- Last gear in the travel drive of a cutting carriage. It turns freely on the axle until a sliding clutch locks into its side.
- Worm: hardened steel, single right-hand thread, module 1, 20°, pitch diameter 18 mm, 28 mm from the axle. One wheel turn takes 38 worm turns.
- Axle seat: 11.95 mm in diameter, between shoulders 10.2 mm apart. Take the middle between them as datum.
- Clutch: 48 pointed face teeth of 60°, on a ring from 11.5 to 16 mm radius, meeting this part 6.5 mm from the datum.
- Torque: 1 N m in use; 1.5 N m at most, when the drive wheel slips on the track. Speed up to 3.2 rpm.
- Packed in grease, in a closed housing.
- The hobber can only feed straight across the blank.
- Build rate: 2,000 a year.

Against a hardened steel worm the wheel should be the softer partner and slide well, so it is phosphor bronze, turned from bar and running directly on the axle in its reamed 12 mm bore.

It has 38 teeth of module 1 on a 40 mm blank. The teeth are hobbed straight across at the worm's lead angle, atan(1/18) = 3.2°. Without a throat, contact stays near the middle of the 10 mm face. At 1.5 N m a tooth takes 1,500 / 19 = 79 N. If only half the face carries it, bending is about 79 / (5 × 1 × 0.38) = 42 MPa, which the bronze bears.

The 10 mm width leaves 0.2 mm of end play between the shoulders. The 48 clutch teeth are milled into a raised ring on one side. Their roots end at least 0.5 mm in front of the gear's face, so the cutter never touches the worm teeth.

The part in CadQuery (millimetres):

```python
"""Axle worm wheel."""

import math
import cadquery as cq

SIDES = (-1, 1)


def polar(r, angle):
    return r * math.cos(math.radians(angle)), r * math.sin(math.radians(angle))


def lean(height, angle=1):
    return height * math.tan(math.radians(angle))


def serration(r):
    """Half the height of the clutch's pointed teeth at this radius."""
    return math.pi * r / DOG_TEETH / 2 / lean(1, DOG_ANGLE / 2)


def crest(r):
    return serration(r) - DOG_BLUNT


TOOTH_PITCH = math.pi
PRESSURE = 20
WORM_BACKLASH = 0.16
FIRST_TEETH = 25
FIRST_WORM = 12
SECOND_TEETH, SECOND_WORM, SECOND_FACE = 38, 18, 10
CONE_X = 20
WORM_X = CONE_X + (FIRST_TEETH + FIRST_WORM) / 2
DOG_TEETH = 48
DOG_ANGLE = 60
DOG_RING = (11.5, 16)
DOG_BLUNT = 0.15
DOG_X = 32
BORE = 12
EDGE = 0.4


def gear(z, teeth, backlash):
    """Involute teeth at height z, one of them on +x."""
    a = math.radians(PRESSURE)
    base, root, tip = teeth / 2 * math.cos(a), teeth / 2 - 1.25, teeth / 2 + 1
    pitch = 360 / teeth

    def half(r):
        b = math.acos(min(base / r, 1))
        return math.degrees((TOOTH_PITCH / 2 - backlash) / teeth + math.tan(a) - a - math.tan(b) + b)

    flank = 0.6 * base + 0.4 * tip
    face = cq.Workplane("XY", origin=(0, 0, z)).moveTo(*polar(root, -half(root)))
    for k in range(teeth):
        mid = k * pitch
        face = (
            face.lineTo(*polar(base, mid - half(base)))
            .threePointArc(polar(flank, mid - half(flank)), polar(tip, mid - half(tip)))
            .threePointArc(polar(tip, mid), polar(tip, mid + half(tip)))
            .threePointArc(polar(flank, mid + half(flank)), polar(base, mid + half(base)))
            .lineTo(*polar(root, mid + half(root)))
            .threePointArc(polar(root, mid + pitch / 2), polar(root, mid + pitch - half(root)))
        )
    return face.close()


def dog_grooves(z, way):
    """The radial V grooves of face teeth that point this way along z."""
    ends = []
    for r in (DOG_RING[0] - 1, DOG_RING[1] + 0.5):
        top = crest(r) + DOG_BLUNT / 2
        half = lean(serration(r) + top, DOG_ANGLE / 2)
        points = [(r, 0, z - way * serration(r)), *[(r, s * half, z + way * top) for s in SIDES]]
        ends.append(cq.Wire.makePolygon([cq.Vector(*p) for p in points], close=True))
    groove = cq.Solid.makeLoft(ends, True)
    return cq.Workplane("XY").polarArray(0, 0, 360, DOG_TEETH).eachpoint(lambda loc: groove.moved(loc))


# Hobbed straight across at the worm's lead angle, without a throat
twist = math.degrees(SECOND_FACE / SECOND_WORM / (SECOND_TEETH / 2))
wheel = (
    gear(-SECOND_FACE / 2, SECOND_TEETH, WORM_BACKLASH)
    .twistExtrude(SECOND_FACE, twist)
    .rotate((0, 0, 0), (0, 0, 1), -twist / 2)
)

r, h = BORE / 2, SECOND_FACE / 2
bore = (
    cq.Workplane("XZ")
    .polyline([(0, -h), (r + EDGE, -h), (r, -h + EDGE), (r, h - EDGE), (r + EDGE, h), (0, h)])
    .close()
    .revolve(360, (0, 0), (0, 1))
)
wheel = wheel.cut(bore)

inner, outer = DOG_RING
dog_z = DOG_X - WORM_X
ring = (
    cq.Workplane("XZ")
    .polyline([(outer, dog_z - crest(outer)), (outer, -h), (inner, -h), (inner, dog_z - crest(inner))])
    .close()
    .revolve(360, (0, 0), (0, 1))
)
wheel = wheel.union(ring).cut(dog_grooves(dog_z, -1))

result = wheel
```
